- Job: tapered end of a snake robot's body. It houses the bearings of a turning fork and joins the body's barrel. 30 a year.
- Datum: hinge centre, stations along the body axis.
- Two 17 × 26 × 5 mm ball bearings at stations 39–44 and 48–53. Between them sits a 25.95 mm ring with four M2 threads at 46.
- Fork neck: 19.5 mm, through the front. Its 22 mm nut turns at 53–56.
- Gear plate: 41.96 mm, front face at 56.3, M2 threads at 58.
- Bulkhead: 49.96 mm, from 64.7 to 73, M2 threads at 67.5.
- All threads at 45°, 135°, 225° and 315°.
- Barrel: 60 mm outside, starts at 73.
- Dowels: 3 mm at (−16.5, 0), from 49.5; 2 mm at (0, 27.5), from 71.
- An equal body swings to 135° about the hinge without touching.
- Radial load at stall: up to 1,400 N on the rear bearing, 1,050 N on the front. Dry floors; low mass; nothing may stand proud.

The rear bearing presses on its seat with 1,400 N / (26 × 5 mm) = 11 MPa at stall. That is light work for 6061-T6, turned from bar. Bearing seat, registers and taper are cut in one chucking, so they share one axis.

At 135° each body may fill 22.5° from the hinge. A taper from 30 mm at station 38 to 60 mm at 73 peaks at 22.3°.

The bearing bore is 25.99 mm, 0.01 tight, and ends in a 1 mm lip of 24 mm bore that stops the front outer ring. A 39 mm pocket clears the nut and exposes the 3 mm dowel's hole, which is reamed to 2.99 mm. A ramp leads the gear plate into its 42 mm seat. The 50 mm register leaves about 1.4 mm of wall at its inner end.

Three rows of four countersinks are sunk just below the tapered face, so no head catches the floor or the other body.

The model, in OpenSCAD:

```openscad
// Cone.

$fn = 96;

BODY_D = 60;
// the cone's small end, and the stations of its two ends
NOSE_D = 30;
NOSE = 38;
MOUTH = 73;
CONE_SLOPE = (BODY_D - NOSE_D) / 2 / (MOUTH - NOSE);
CONE_WALL = 1.8;
LIP_D = 24;
LIP_L = 1;
POCKET_D = 39;
REGISTER_D = 50;
REGISTER = 64.5;
ROWS = [45, 135, 225, 315];  // angles of the four screws in each row, in degrees from +X
NOSE_SCREW = 46;
MIDDLE_SCREW = 58;
CONE_SCREW = 67.5;
M2_CLEAR = 2.2;
M2_SINK = 4.5;
GUIDE_AT = [-16.5, 0];
GUIDE_D = 3;
GUIDE_DEPTH = 3.5;
KEY_AT = [0, 27.5];
KEY_D = 2;
KEY_DEPTH = 2;
BREAK = 0.3;  // lead-in chamfers
GUIDE_TIGHT = 0.01;
BEARING_FIT = 0.01;
BEARING_D = 26;
BEARING_W = 5;
HOUSING_D = BEARING_D - BEARING_FIT;
SPACER_L = 4;
FRONT_BEARING = NOSE + LIP_L;
SPACER = FRONT_BEARING + BEARING_W;
REAR_BEARING = SPACER + SPACER_L;
NUT = REAR_BEARING + BEARING_W;
NUT_L = 3;
OUTER_END = NUT + NUT_L;
GEAR_PLATE = OUTER_END + 0.3;
GEAR_PLATE_T = 3.5;
GEAR_PLATE_D = 42;
PINION_HEX_FROM = GEAR_PLATE + GEAR_PLATE_T;
eps = 0.01;

function cone_r(station) = NOSE_D / 2 + CONE_SLOPE * (station - NOSE);

// Radius at which a countersunk head lies just under the cone's face.
function sunk(station) = round(10 * (cone_r(station - M2_SINK / 2) - 0.05)) / 10;

// The four places of a row of shell screws, with Z pointing outward.
module radial(station, r) {
    for (a = ROWS)
        rotate([0, 0, a]) translate([r, 0, station]) rotate([0, 90, 0]) children();
}

// A screw hole with a 90 degree countersink at z = 0, open above it.
module countersunk_hole(depth) {
    rotate_extrude()
        polygon([
            [0, -depth], [M2_CLEAR / 2, -depth],
            [M2_CLEAR / 2, -(M2_SINK - M2_CLEAR) / 2],
            [M2_SINK / 2, 0], [M2_SINK / 2, depth], [0, depth]
        ]);
}

CONE_OUTSIDE = [[NOSE_D / 2, NOSE], [BODY_D / 2, MOUTH]];
PLATE_SEAT_END = PINION_HEX_FROM - 0.2;
RAMP = 2.5;  // the ramp leads the gear plate in
CONE_INSIDE = [
    [REGISTER_D / 2 + BREAK, MOUTH],
    [REGISTER_D / 2, MOUTH - BREAK],
    [REGISTER_D / 2, REGISTER],
    [cone_r(REGISTER) - CONE_WALL, REGISTER],
    [GEAR_PLATE_D / 2 + RAMP, PLATE_SEAT_END + RAMP],
    [GEAR_PLATE_D / 2, PLATE_SEAT_END],
    [GEAR_PLATE_D / 2, GEAR_PLATE],
    [POCKET_D / 2, GEAR_PLATE],
    [POCKET_D / 2, NUT],
    [HOUSING_D / 2 + BREAK, NUT],
    [HOUSING_D / 2, NUT - BREAK],
    [HOUSING_D / 2, FRONT_BEARING],
    [LIP_D / 2, FRONT_BEARING],
    [LIP_D / 2, NOSE]
];
CONE_SEATS = [[NOSE_SCREW, 5.5], [MIDDLE_SCREW, 2.5], [CONE_SCREW, 2.5]];  // station and depth
CONE_DOWELS = [  // place, diameter and depth
    [[GUIDE_AT[0], GUIDE_AT[1], NUT], GUIDE_D - GUIDE_TIGHT, GUIDE_DEPTH],
    [[KEY_AT[0], KEY_AT[1], MOUTH], KEY_D, KEY_DEPTH]
];

difference() {
    rotate_extrude($fn = 192) polygon(concat(CONE_OUTSIDE, CONE_INSIDE));

    for (seat = CONE_SEATS)
        radial(seat[0], sunk(seat[0])) countersunk_hole(seat[1]);

    for (dowel = CONE_DOWELS)
        translate(dowel[0]) translate([0, 0, -dowel[2]])
            cylinder(d = dowel[1], h = dowel[2] + eps);
}
```
